A school team's robot must show the team's name on both long sides, legible from the stands. The sign lies on the chassis side plate and comes off for repairs.

- Side plate: 890 x 203 mm, flat, 3 mm aluminium. All positions count from its centre.
- Threads M3 for the sign, in the rails behind the plate, at 422 mm to each side and at 0, each 89 mm above and below the centre.
- The plate's own screw heads, 5.7 mm across, sit at 436 mm to each side, at the same heights and at mid-height. The sign must clear them.
- Sign and fixings may stand out 9 mm at most, because of a starting-size rule.
- Other robots scrape along it. Temperature may change by 20 K between workshop and arena.
- Two a year.

What matters here is a large coloured face that takes scrapes and costs little mass. I use 2 mm ABS, coloured right through so that a scratch doesn't show bare metal, and rout it to outline, holes included. A laser would melt the edges, and ABS burnt that way gives off toxic fumes, hydrogen cyanide among them. The lettering is added afterwards.

At 860 mm long the panel ends 3 mm short of the plate's screw heads. Its height of 195 mm leaves a 4 mm border on the plate. The corners have a 1 mm radius.

ABS grows more than the aluminium behind it. Over 422 mm and 20 K the difference is about 0.5 mm at the end screws. The six holes are therefore 4.2 mm for M3 screws, which gives 0.6 mm of play each way, and a 5.7 mm button head still covers them. Panel and heads together stand out 3.7 mm, well inside the 9 mm allowed.

The part in FreeCAD (millimetres):

```python
"""Sign panel. A plastic sign on six small screws of its own; the holes let it grow."""

import FreeCAD as App
import Part
from FreeCAD import Vector

HEIGHT = 203
CLEARANCE = 30  # to the floor
TUBE = 25
SIGN = 2
TOP = CLEARANCE + HEIGHT
LOW_Z, MID_Z, HIGH_Z = CLEARANCE + TUBE / 2, CLEARANCE + HEIGHT / 2, TOP - TUBE / 2
SIGN_SCREWS_X = (-422, 0, 422)
SIGN_SIZE = (860, 195)


def sign_screws():
    return [(x, z - MID_Z) for x in SIGN_SCREWS_X for z in (LOW_Z, HIGH_Z)]


thickness = SIGN
size = SIGN_SIZE
drilled = [(4.2, sign_screws())]
corner = 1

width, height = size
part = Part.makeBox(width, thickness, height, Vector(-width / 2, -thickness / 2, -height / 2))
corners = [e for e in part.Edges if abs(e.CenterOfMass.y) < 0.001]
part = part.makeFillet(corner, corners)

for d, points in drilled:
    holes = [
        Part.makeCylinder(d / 2, thickness + 2, Vector(x, -thickness / 2 - 1, z), Vector(0, 1, 0))
        for x, z in points
    ]
    part = part.cut(holes)

result = part
Part.show(result)
```
